A battery tug that works in the rain carries its mains charger in its rear wall, open to the operator, and this part houses it and keeps water out of the electronics behind. The 6 mm wall leans 11° toward the operator at its top and has an opening 424 wide and 206 high; all positions are from the opening's centre. The charger is 344 x 184 x 76 mm with a 3 mm foot plate 410 wide and 148 high (from 62 below centre to 86 above), weighs 6.2 kg, must not stand proud of the wall, and fixes with M6 screws at ±194 across, 53 below and 73 above. An electronics plate of about 5.5 kg hangs behind on M5 standoffs at ±165, 77 below and 85 above. Charger leads leave forward, into the machine, near both lower corners, and the mains cord enters from the left, 60 below centre and 48 in from the wall's outer face, each through a grommet for a 20 mm hole. The body leaves 460 mm of width. We build 1,000 a year.

The charger needs a watertight box that also carries the electronics plate. I fold it from one 3 mm S235 blank, laser-cut, with four bends, and seam-weld the corners and the rim.

The inside matches the opening, 424 x 206, so there is no ledge to hold water. The back lies 80 mm behind the wall's outer face, which leaves the 76 mm charger 4 mm inside. Beside the charger's body 40 mm stays free at each end: the screws go through the foot plate there, and the charger leads pass below it, through holes that start 8 mm under its edge.

The box stands square to the leaning wall. Its lower side therefore falls 11° outward and rain runs out, while drips on its roof run back to the wall and off both ends.

The back has 8 mm holes that locate M6 weld nuts, 7.1 mm holes for pressed standoffs, and two 20 mm lead holes at ±190, 80 below centre. A third 20 mm hole in the left side takes the cord. The welds are tight, but the grommets are not: their bores are 14 mm and the leads don't fill them, so blown rain could reach the electronics. All three bores must be filled with silicone sealant once the leads are laid.

CAD program (FreeCAD, mm):

```python
"""Charger recess. Its corners and its rim are seam-welded; what drips on its roof runs back and off both ends.

Drawn on the wall's outer face: x to the right, y up the slope from the wall's lower edge, z toward the operator.
The opening's centre lies at y = 177.
"""

import FreeCAD as App
import Part
from FreeCAD import Vector


def grid(xs, ys):
    return [(x, y) for x in xs for y in ys]


def pair(size, middle=0):
    return (middle - size, middle + size)


THIN = 2
SHEET = 3
PLATE = 6
BEND_RADIUS = {THIN: 2, SHEET: 3, PLATE: 8}
NUT_PILOT = {4: 6, 5: 7, 6: 8, 8: 10.5}  # by thread size, the hole that locates a weld nut
RECESS_HALF, RECESS_LOW, RECESS_HIGH, RECESS_D = 212, 74, 280, 80
RECESS_MID = (RECESS_LOW + RECESS_HIGH) / 2
CHARGER_SCREWS = grid(pair(194), pair(63, RECESS_MID + 10))
CHARGER_LEADS = [(x, RECESS_LOW + 23) for x in pair(190)]
INLET_AT = (-297, 117)
CORD_DEPTH = 48
CORD_HOLE = 20
PANEL_SCREWS = grid(pair(165), (100, 262))


def holes(points, diameter, depth, z):
    return [Part.makeCylinder(diameter / 2, depth, Vector(x, y, z)) for x, y in points]


def flat(points):
    return Part.Face(Part.makePolygon(points + points[:1]))


def flange(half, thickness, top):
    """A flange folded up on an edge along x, of this half length and centred on the origin, with the metal toward +y.
    Its top is measured from the end of the bend."""
    radius = BEND_RADIUS[thickness]
    start, ear = thickness + radius, radius - 0.3
    edge = flat([Vector(-half, 0, 0), Vector(half, 0, 0), Vector(half, 0, thickness), Vector(-half, 0, thickness)])
    bend = edge.revolve(Vector(0, 0, start), Vector(-1, 0, 0), 90)
    right = [(half, 0), (half + ear, thickness), (half + ear, top)]
    corners = right + [(-x, y) for x, y in reversed(right)]
    wall = flat([Vector(x, -radius, start + y) for x, y in corners]).extrude(Vector(0, -thickness, 0))
    return [bend, wall]


def pan(width, height, thickness, depth):
    """A tray of these inside sizes: floor on z = 0, walls up to depth above the floor's inside."""
    radius = BEND_RADIUS[thickness]
    x, y = width / 2 - radius, height / 2 - radius
    floor = Part.makeBox(2 * x, 2 * y, thickness, Vector(-x, -y, 0))
    sides = []
    for k in range(4):
        half, out = (y, x) if k % 2 else (x, y)
        for part in flange(half, thickness, depth - radius):
            sides.append(part.translated(Vector(0, -out, 0)).rotated(Vector(0, 0, 0), Vector(0, 0, 1), 90 * k))
    return floor.multiFuse(sides).removeSplitter()


back = -RECESS_D - SHEET
recess = pan(2 * RECESS_HALF, RECESS_HIGH - RECESS_LOW, SHEET, RECESS_D - PLATE)
recess = recess.translated(Vector(0, RECESS_MID, back))
cuts = holes(CHARGER_SCREWS, NUT_PILOT[6], SHEET, back)
cuts += holes(PANEL_SCREWS, 7.1, SHEET, back)
cuts += holes(CHARGER_LEADS, 20, SHEET, back)
cuts.append(Part.makeCylinder(CORD_HOLE / 2, SHEET, Vector(-RECESS_HALF - SHEET, INLET_AT[1], -CORD_DEPTH), Vector(1, 0, 0)))

result = recess.cut(cuts)
Part.show(result)
```
